Design the plate between the last reducer of a clean-room robot and the customer's tool.

Datum is the reducer's output face, z = 0. It has a 60 mm pilot bore 6 deep, six M10 threads on a 110 circle at 15°, 75° and so on, and a 12 mm diamond pin at 225° on the same circle, standing out 12, which clocks the flange and leaves the centring to the pilot bore. A dot on the housing's rim at 90° marks the joint's zero, and the flange needs one in line with it. The tool face lies at z = 20 and follows ISO 9409-1-125-6-M10: six M10 threads on 125, starting at 30°, a 10 H7 pin hole at 0°, a 160 boss and an 80 recess.

Tools of up to 165 kg are changed often, and the face can't keep a coat of paint. The load's centre may lie 295 mm ahead of the tool face, and the twist moment reaches 490 N m. We need 200 a year.

Repeated tool changes would chip paint, and bare carbon steel would rust, so the flange is turned from stainless steel 304 and passivated.

A spigot 5 high centres it in the reducer. The disc is 208 across, with the 160 boss standing 8 high and the 80 recess sunk 8 deep.

The two bolt circles, 110 and 125, nearly coincide, so the reducer screws are turned 15° from the tool threads. That leaves 3 mm of metal between an 18 mm counterbore and the nearest M10 thread. The counterbores are 11 deep, which sinks the 10 mm heads 1 mm below the tool face.

The payload tips the joint at z = 0 with 1,619 N × 0.315 m = 510 N m. The most loaded of six screws sees 4 × 510 / (6 × 0.11) = 3.1 kN, which is light for M10.

The 12 mm hole for the reducer's pin goes right through. Hole mouths on the tool face are chamfered.

The part in CadQuery (millimetres):

```python
"""Tool flange."""

import cadquery as cq

FIT = 0.04  # comes off the diameter of a spigot
DOWEL = (12, 30)  # the pin's diameter and length
BREAK = 0.5  # chamfer on a machined edge that a hand meets
CLEAR = 11  # clearance hole of an M10 screw

CARRIER_BOLTS = (6, 110)  # count, bolt circle
PILOT = 60
PILOT_HIGH = 5

FLANGE = 208
FLANGE_THICK = 20
TOOL_RECESS, TOOL_BOSS = (80, 8), (160, 8)
EDGE = 1  # chamfer on the turned outside corners

pilot_r, flange_r = (PILOT - FIT) / 2, FLANGE / 2
recess_r, boss_r = TOOL_RECESS[0] / 2, TOOL_BOSS[0] / 2
recess_z, boss_z = FLANGE_THICK - TOOL_RECESS[1], FLANGE_THICK - TOOL_BOSS[1]

# A turned profile with its outside corners chamfered.
profile = [
    (0, -PILOT_HIGH),
    (pilot_r - EDGE, -PILOT_HIGH),
    (pilot_r, -PILOT_HIGH + EDGE),
    (pilot_r, 0),
    (flange_r - EDGE, 0),
    (flange_r, EDGE),
    (flange_r, boss_z - EDGE),
    (flange_r - EDGE, boss_z),
    (boss_r, boss_z),
    (boss_r, FLANGE_THICK - EDGE),
    (boss_r - EDGE, FLANGE_THICK),
    (recess_r + EDGE, FLANGE_THICK),
    (recess_r, FLANGE_THICK - EDGE),
    (recess_r, recess_z),
    (0, recess_z),
]
part = cq.Workplane("XZ").polyline(profile).close().revolve(360, (0, 0), (0, 1))

# Screws and dowel to the reducer; the dowel stands on the bolt circle, between two screws.
part = (
    part.faces(">Z").workplane(origin=(0, 0, FLANGE_THICK))
    .polarArray(CARRIER_BOLTS[1] / 2, 15, 360, CARRIER_BOLTS[0])
    .cboreHole(CLEAR, 18, 11)
)
part = (
    part.faces(">Z").workplane(origin=(0, 0, FLANGE_THICK))
    .polarArray(CARRIER_BOLTS[1] / 2, 225, 360, 1)
    .hole(DOWEL[0])
)

# Tapped holes and the reamed hole for the tool
part = (
    part.faces(">Z").workplane(origin=(0, 0, FLANGE_THICK))
    .polarArray(125 / 2, 30, 360, 6)
    .hole(10)
)
part = (
    part.faces(">Z").workplane(origin=(0, 0, FLANGE_THICK))
    .pushPoints([(62.5, 0)])
    .hole(10)
)

# Broken mouths of the holes in the tool face
part = (
    part.faces(">Z").edges("%CIRCLE")
    .filter(lambda e: e.radius() < 10)
    .chamfer(BREAK)
)

# Two of these dots, one on each side of a joint, stand in line at its zero
zero_mark = cq.Workplane("XZ", origin=(0, flange_r + 1, 6)).circle(2).extrude(4)

result = part.cut(zero_mark)
```
